A toy drone's forward camera sits in a small box that the user tilts from level to 45° down; this piece is the rear shell, and its datum is the optical axis at the front joint plane. It turns in two 2.5 mm seats, which end 10.8 mm either side of the middle, on a cross axis 4.5 mm behind and 3.8 mm above the datum, between cheeks 18.6 mm apart, with a rubber ring of 0.6 mm cord to be squeezed on each side, and the ground is 14.1 mm below that axis. A front cover enters it with a 15.4 x 9.5 mm plug 1.3 mm deep, the 8 mm square camera ends 5.2 mm behind the datum and sends a flat ribbon straight back, and the fixed stops are a rib 5.9 mm above the optical axis when level and, at 45°, a flat pad 5.3 mm above the cross axis and 2.4 to 3.9 mm behind it; yearly need 200,000.

I choose a deep ABS box with a trunnion moulded on each side. The mould parts through the trunnions' axis, so they release without slides, and the outside tapers both ways from there.

At that axis the box is 17.7 mm wide, leaving 0.45 mm to each cheek. That squeezes the 0.6 mm cord by a quarter, enough to hold a camera of a couple of grams where it is set. The trunnions are 2.4 mm thick and reach 10.7 mm from the middle.

The top, 5.9 mm above the optical axis, meets the level stop. A 0.7 mm chamfer runs round the back. With the box tilted 45° the chamfer's upper side lies flat against the pad, so the stop bears on a face and not on a corner.

Inside, 15.5 x 9.6 mm takes the cover's plug and leaves walls of about 1.1 mm. A 7 x 1.2 mm slot in the back lets the ribbon out.

The part in build123d (millimetres):

```python
"""Camera housing. The origin is on the optical axis, 9.5 mm behind the front joint plane; the camera looks to -y, and z is up."""

import math
from build123d import *

WALL = 1.0
DRAFT = 1
SLOPE = math.tan(math.radians(DRAFT))
CAMERA_W = 17.7
CAMERA_H = 11.8
CAMERA_R = 1.1
CAMERA_Y = (-9.5, 1.2)
CAMERA_CHAMFER = 0.7  # round its back
CAMERA_ROOM = (CAMERA_W - 2 * WALL - 0.2, CAMERA_H - 2 * WALL - 0.2)
TRUNNION_AT = (-5, 3.8)  # y, z: high and forward, so that the tilted camera stays clear of the ground
TRUNNION_D = 2.4
TRUNNION_X = 10.7
RIBBON_SLOT = (7, 1.2)


def tiers(*wires):
    return Solid.make_loft(list(wires), ruled=True)


def both_sides(*solids):
    return [s for solid in solids for s in (solid, solid.mirror(Plane.YZ))]


def frame_at(y, width, height, r):
    """A rounded rectangle across the camera's axis."""
    with BuildSketch(Plane.XZ.offset(-y)) as section:
        RectangleRounded(width, height, r)
    return section.sketch.face().outer_wire()


def camera_shell(y, wall):
    lean = abs(y - TRUNNION_AT[0]) * 0.6 * SLOPE
    return frame_at(y, CAMERA_W - 2 * (wall + lean), CAMERA_H - 2 * (wall + lean), max(CAMERA_R - wall - lean, 0.3))


front, back = CAMERA_Y
with BuildPart() as housing:
    add(tiers(camera_shell(front, 0), camera_shell(TRUNNION_AT[0], 0), camera_shell(back - CAMERA_CHAMFER, 0), camera_shell(back, CAMERA_CHAMFER)))
    add(tiers(frame_at(front - 0.1, *CAMERA_ROOM, 0.4), frame_at(back - WALL - 0.2, CAMERA_ROOM[0] - 0.25, CAMERA_ROOM[1] - 0.25, 0.4)), mode=Mode.SUBTRACT)
    # trunnions and the ribbon's slot
    with BuildPart(mode=Mode.PRIVATE) as trunnion:
        with BuildSketch(Plane.YZ.offset(CAMERA_W / 2 - 0.5)):
            with Locations(TRUNNION_AT):
                Circle(TRUNNION_D / 2)
        extrude(amount=TRUNNION_X - CAMERA_W / 2 + 0.5)
        chamfer(trunnion.faces().sort_by(Axis.X)[-1].edges(), 0.2)
    add(both_sides(trunnion.solid()))
    with BuildSketch(Plane.XZ.offset(-back)):
        SlotOverall(*RIBBON_SLOT)
    extrude(amount=2, mode=Mode.SUBTRACT)

result = housing.part
```
